600 a year, two per vehicle. Each is one ear of a hinge that lets a tug's two-wheeled drive box tilt sideways by 2.9°, so that both wheels keep touching the floor.

Datum: the hinge pin's axis, level and lengthwise. The box's steel top lies 17 mm below it. The pin has a 12 mm shank, and runs in a flanged bush of 16 mm outside diameter and 10 mm length, pressed in from the side of the swivel; the ear's inner face is 40 mm from the swivel axis. A fixed bearing housing hangs over the ear, 18 mm above the pin's axis. The swivel's foot ends 2 mm from the ear's inner face, with its underside 2 mm above the box's top; its rim limits the tilt.

The ear carries up to 700 N vertically, and 318 N along the pin when the vehicle pulls or brakes. The two ears' bores must line up after they are joined to the box.

The room above decides the outline. An ear with a round top of 15 mm radius about the pin keeps 3 mm under the housing however far the box tilts; a square one would swing its corners up.

I cut it from 10 mm S235 plate by laser. The thickness matches the bush's length, so the bush is held over all of it. Round the 16 mm bore 7 mm of metal remains, and 700 N over two such sides is 5 MPa.

The push along the pin bends the ear sideways at its foot: 318 N × 17 mm = 5.4 N m. The foot therefore widens to 44 mm, which gives 7 MPa there and a longer weld. That weld runs along the outer face and both ends only, as a bead in the inner corner would meet the swivel's foot and block the tilt. With a 3 mm throat its section modulus is about 180 mm³, and 5.4 N m on that is 30 MPa, which is little for S235. Both ears are welded to the box first and then reamed in line, as welding would pull finished bores out of true. The laser therefore cuts the bore at 15 mm, not at the program's 16 mm, so that there is metal left to drill out and ream.

CAD program (CadQuery, mm):

```python
"""Rock lug, lying flat: the pin's axis is z, y points up on the vehicle, and z = 0 is the inner face. The bore is drawn as reamed."""

import cadquery as cq

box_top = 128
rock_z = 145
lug_t = 10
lug_r = 15
small_bush = (12, 16, 10, 22, 1.5)


foot = box_top - rock_z
lug = (
    cq.Workplane("XY")
    .moveTo(-lug_r - 7, foot)
    .lineTo(lug_r + 7, foot)
    .lineTo(lug_r + 7, foot + 4)
    .lineTo(lug_r, 0)
    .threePointArc((0, lug_r), (-lug_r, 0))
    .lineTo(-lug_r - 7, foot + 4)
    .close()
    .moveTo(0, 0)
    .circle(small_bush[1] / 2)
    .extrude(lug_t)
)

result = lug
```
